On the outside of a foosball table's wall, this piece holds an inner rod bearing in place and covers the hole. The plywood wall is 27 mm thick with a 38 mm hole, and a 16 mm rod runs through its centre. The inner bearing is split lengthwise into two halves. Its sleeve reaches to 6 mm below the wall's outer face; each half has a pilot hole for a 3.5 mm countersunk screw, 30 mm long, 14 mm from the rod's axis. The inner bearing alone is to guide the rod in normal play. A handle on the rod can come within 21 mm of the wall. Rods are changed from outside with a screwdriver, with their handles on. Needed: 64,000 a year, two round each rod end.

The cap has to clamp without adding a second guide, because two bores that are slightly out of line would make the rod bind. Its bore is therefore 17.5 mm, 0.75 mm clear all round; the rod touches it only when somebody leans on the handle and bends it.

It is a half shell, so it comes off sideways, moulded in PA6, which tolerates that occasional rubbing. A sleeve 5 mm long and 37.6 mm across centres it in the hole and stops 1 mm short of the inner bearing, so that the screw pulls both flanges onto the wood and not the sleeves together. The flange is 58 mm across and laps the hole by 10 mm. At 7 mm thick it leaves 14 mm to the handle.

The screw passes through a 3.8 mm hole with a 7.2 mm countersink. The back is cored between 2 mm webs, to keep the walls even.

The part in OpenSCAD (millimetres):

```openscad
// Bearing cap. Screwed to a bearing half from outside, so that the two clamp the wall; it touches the rod only when that bends.

$fn = 192;

DRAFT = 0.6;
FLANGE_D = 58;
FLANGE_T = 7;
FLANGE_DRAFT = 1;
FLANGE_R = 4;
BEARING_WALL = 2.5;
SEAT_D = 38;  // with its split bearings off, a rod is angled out through this hole, handle and all
SEAT_PLAY = 0.4;
CAP_L = 5;
SLEEVE_L = 21;
CAP_BORE = 17.5;
POST_Y = 14;
WEB_T = 2;
WEBS = 4;
SINK_D = 7.2;
SINK_HOLE = 3.8;
BOSS_D = 7;
EPS = 0.01;

lean = tan(DRAFT);

// The bore that two drafted pins leave when they meet at z = 0.
module waisted_bore(d, length) {
    end = d / 2 + length * lean;
    rotate_extrude()
        polygon([[0, -length], [end, -length], [d / 2, 0], [end, length], [0, length]]);
}

// A wall along x that thickens upwards; it is thickness wide at z = 0.
module web(length, thickness, height) {
    low = thickness / 2 - lean;
    high = thickness / 2 + (height + 1) * lean;
    rotate([90, 0, 90])
        linear_extrude(length, center = true)
            polygon([[-low, -1], [low, -1], [high, height + 1], [-high, height + 1]]);
}

// A ring of drafted pockets between the webs, open at z = 0.
module pockets(inner, outer, height) {
    difference() {
        rotate_extrude()
            polygon([
                [inner - EPS * lean, -EPS],
                [outer + EPS * lean, -EPS],
                [outer - height * lean, height],
                [inner + height * lean, height]
            ]);
        for (i = [1 : WEBS - 1])
            rotate(i * 180 / WEBS)
                web(FLANGE_D, WEB_T, height);
        translate([0, WEB_T - FLANGE_D / 2, 0])
            web(FLANGE_D, FLANGE_D, height);
        translate([0, POST_Y, 0])
            rotate(90)
                web(BOSS_D + 2, BOSS_D, height);
    }
}

// Half of a flanged sleeve, on the +y side of the rod; the wall's face is z = 0.
module bearing_shell(length, bore_d) {
    skin = FLANGE_T - BEARING_WALL;
    seat = (SEAT_D - SEAT_PLAY) / 2;
    rim = FLANGE_D / 2;
    fillet_z = FLANGE_T - FLANGE_R;
    fillet_x = rim - (FLANGE_R + fillet_z * sin(FLANGE_DRAFT)) / cos(FLANGE_DRAFT);

    difference() {
        intersection() {
            rotate_extrude()
                polygon([
                    [0, -length],
                    [seat - length * lean, -length],
                    [seat, 0],
                    [rim, 0],
                    for (i = [0 : 24])
                        let (a = FLANGE_DRAFT + i * (90 - FLANGE_DRAFT) / 24)
                            [fillet_x + FLANGE_R * cos(a), fillet_z + FLANGE_R * sin(a)],
                    [0, FLANGE_T]
                ]);
            // the joint with its twin, drafted both ways
            rotate([90, 0, 90])
                linear_extrude(2 * FLANGE_D, center = true)
                    polygon([
                        [0, 0],
                        [rim * lean, -rim],
                        [FLANGE_D, -rim],
                        [FLANGE_D, rim],
                        [rim * lean, rim]
                    ]);
        }
        translate([0, 0, -length])
            pockets(bore_d / 2 + BEARING_WALL, seat - WEB_T, skin + length);
        pockets(seat + 1, rim - BEARING_WALL, skin);
        waisted_bore(bore_d, SLEEVE_L);
    }
}

module cap() {
    difference() {
        bearing_shell(CAP_L, CAP_BORE);
        translate([0, POST_Y, 0])
            waisted_bore(SINK_HOLE, FLANGE_T + EPS);
        translate([0, POST_Y, FLANGE_T - SINK_D / 2])
            cylinder(h = SINK_D / 2 + EPS, r1 = 0, r2 = SINK_D / 2 + EPS);
    }
}

cap();
```
